This part carries a track sprocket on the output shaft of a mower's gear motor. All distances are from the shaft's shoulder. The shaft is 28 mm across and 43.5 long, with an 8 x 7 x 32 key and an M10 thread in its end for a bolt with a 40 mm washer. The sprocket is a 12 mm plate whose inner face must lie 30 mm out. It has a 45.3 mm centre hole and four 11 mm holes on a 68 mm circle, and it must come off without disturbing the shaft's fit. Peak torque is 190 N m in both directions, with 2.2 kN of track pull, in mud and water. Two per machine make 600 a year.

Turning suits a round part at 600 a year. I take C45, because the key presses hard: 190 N m at 14 mm radius is 13.6 kN, on about 24 x 3 mm of key flank, or 190 MPa.

From a sawn slug come a 50 mm boss, a 90 mm flange 12 thick and a 45 mm pilot. The flange's face sets the sprocket at 30 mm and the pilot centres it. Four M10 threads run through the flange; each bolt carries 190/(4 x 0.034) = 1.4 kN at the bolt circle.

The hub is 44 long, half a millimetre more than the shaft, so the end washer clamps the hub and not the shaft. The pilot ends 2 mm proud of the sprocket. The keyway is broached.

The model, in OpenSCAD:

```openscad
// Sprocket hub.

$fn = 180;

SPROCKET_PCD = 68;
HUB_FLANGE_D = 90;
HUB_FLANGE_T = 12;
HUB_BOSS_D = 50;
HUB_BOSS_L = 18;
HUB_PILOT_D = 45;
SEAT_D = 28;
SEAT_L = 44;
KEY_W = 8;
KEY_HUB = 3.3;
LEAD_IN = 1;

eps = 0.01;

module hub_keyway(bore) {
    translate([0, -KEY_W / 2])
        square([bore / 2 + KEY_HUB, KEY_W]);
}

// Half the section of a bore with a lead-in at each end, from end back to start.
function seat_bore(d, start, end, lead = LEAD_IN) = [
    [d / 2 + lead, end],
    [d / 2, end - lead],
    [d / 2, start + lead],
    [d / 2 + lead, start]
];

HUB_FACE = HUB_BOSS_L + HUB_FLANGE_T;

boss = HUB_BOSS_D / 2;
flange = HUB_FLANGE_D / 2;
pilot = HUB_PILOT_D / 2;

module hub() {
    difference() {
        rotate_extrude()
            polygon(concat(
                [
                    [boss - LEAD_IN, 0],
                    [boss, LEAD_IN],
                    [boss, HUB_BOSS_L],
                    [flange, HUB_BOSS_L],
                    [flange, HUB_FACE],
                    [pilot, HUB_FACE],
                    [pilot, SEAT_L - LEAD_IN],
                    [pilot - LEAD_IN, SEAT_L]
                ],
                seat_bore(SEAT_D, 0, SEAT_L)
            ));

        translate([0, 0, -eps])
            linear_extrude(SEAT_L + 2 * eps)
                hub_keyway(SEAT_D);

        for (a = [45 : 90 : 315])
            rotate([0, 0, a])
                translate([SPROCKET_PCD / 2, 0, HUB_BOSS_L - eps])
                    cylinder(r = 5, h = HUB_FLANGE_T + 2 * eps);
    }
}

hub();
```
